A fitter turns a tensioner's shaft clockwise through this plate with a 6 mm hex key, against 2.5 N m from the belt. The shaft offers a shoulder and, 4 mm above it, its end: 12.55 mm across two flats, with round sides of 21.95 mm diameter that can be spread by 0.4 mm. The plate's underside is also the running face for a nylon disc pressed on with 50 N, which reaches from 11.3 mm to at least 15.5 mm from the shaft's axis. The bolt's flanged head, 18 mm across, sits in front, 4.5 mm off that axis along the flats. Around the plate a pulley rim of 56 mm bore turns on an axis that circles 4.5 mm from the shaft's. Oil mist and 120 C; 300,000 are needed a year.

A flat plate does all of this, so it is blanked and pierced from 4 mm S355 in a progressive die, flattened, and zinc plated. The opening is shaved to 12.5 mm across its flats, which makes it 0.05 mm tight on the shaft. A coined countersink, 0.4 mm deep at the round ends, takes the spread metal flush.

The body is 34 mm across and covers the nylon disc's track. The hexagon, 6.2 mm across flats, sits 17.5 mm out in a lobe on the side away from the bolt head, so the key goes in past it. The lobe ends at 23 mm, while the rim comes as near as 28 - 4.5 = 23.5 mm, so 0.5 mm stays clear. The web outside the hexagon is 2.4 mm, and the one toward the opening about 3.8 mm. A coined arrow, 0.3 mm deep, shows the clockwise turn.

The part in CadQuery (millimetres):

```python
"""Adjuster plate."""

from math import cos, radians, sqrt
import cadquery as cq

JOURNAL_D, JOURNAL_PLAY = 22, 0.05
JOURNAL_R = (JOURNAL_D - JOURNAL_PLAY) / 2
SHAFT_H, SHOULDER_Z = 46, 42
FLANGE_D = 33.8
FLATS = 12.5
PRESS = 0.05  # interference of the flats
STAKE = 0.4  # the shaft's round ends are spread flush into the adjuster's countersink
ADJUSTER_D, ADJUSTER_T = 34, SHAFT_H - SHOULDER_Z
LOBE_R, LOBE_W, LOBE_ANGLE = 23, 19.5, -48
HEX_AF, HEX_AT = 6.2, 17.5  # for a 6 mm hexagon key, ISO 2936
ARROW_Y, ARROW_L, ARROW_W, ARROW_HEAD = 11.5, 6.5, 1.8, 3.6
COIN = 0.3


def adjuster():
    corner = sqrt(LOBE_R**2 - (LOBE_W / 2) ** 2)
    lobe = (
        cq.Workplane("XY")
        .moveTo(0, -LOBE_W / 2)
        .lineTo(corner, -LOBE_W / 2)
        .threePointArc((LOBE_R, 0), (corner, LOBE_W / 2))
        .lineTo(0, LOBE_W / 2)
        .close()
        .extrude(ADJUSTER_T)
    )
    hexagon = (
        cq.Workplane("XY", origin=(HEX_AT, 0, 0))
        .transformed(rotate=(0, 0, 30))
        .polygon(6, HEX_AF / cos(radians(30)))
        .extrude(ADJUSTER_T)
    )
    return (
        cq.Workplane("XY")
        .circle(ADJUSTER_D / 2)
        .extrude(ADJUSTER_T)
        .union(lobe)
        .edges("|Z")
        .fillet(2)
        .cut(hexagon)
        .rotate((0, 0, 0), (0, 0, 1), LOBE_ANGLE)
    )


def flats_opening():
    flats = cq.Workplane("XY").box(JOURNAL_D, FLATS, ADJUSTER_T, centered=(True, True, False))
    return cq.Workplane("XY").circle(JOURNAL_R - PRESS / 2).extrude(ADJUSTER_T).intersect(flats)


def arrow():
    """The coined arrow that tells the fitter which way to turn."""
    tip, neck = ARROW_L / 2, (ARROW_L - ARROW_HEAD) / 2
    side = [(-tip, ARROW_W / 2), (neck, ARROW_W / 2), (neck, ARROW_HEAD / 2)]
    return (
        cq.Workplane("XY", origin=(0, ARROW_Y, ADJUSTER_T))
        .polyline([(x, -y) for x, y in side] + [(tip, 0)] + side[::-1])
        .close()
        .extrude(-COIN)
    )


def countersink():
    """The coined room for the shaft's flare, at the round ends of the opening."""
    r = JOURNAL_R - PRESS / 2
    base = (0, 0, ADJUSTER_T - STAKE)
    flats = cq.Workplane("XY", origin=base).box(FLANGE_D, FLATS, STAKE, centered=(True, True, False))
    return (
        cq.Workplane("YZ", origin=base)
        .polyline([(0, 0), (r, 0), (r + STAKE, STAKE), (0, STAKE)])
        .close()
        .revolve(360, (0, 0, 0), (0, 1, 0))
        .intersect(flats)
    )


result = adjuster().cut(flats_opening()).cut(arrow()).cut(countersink())
```
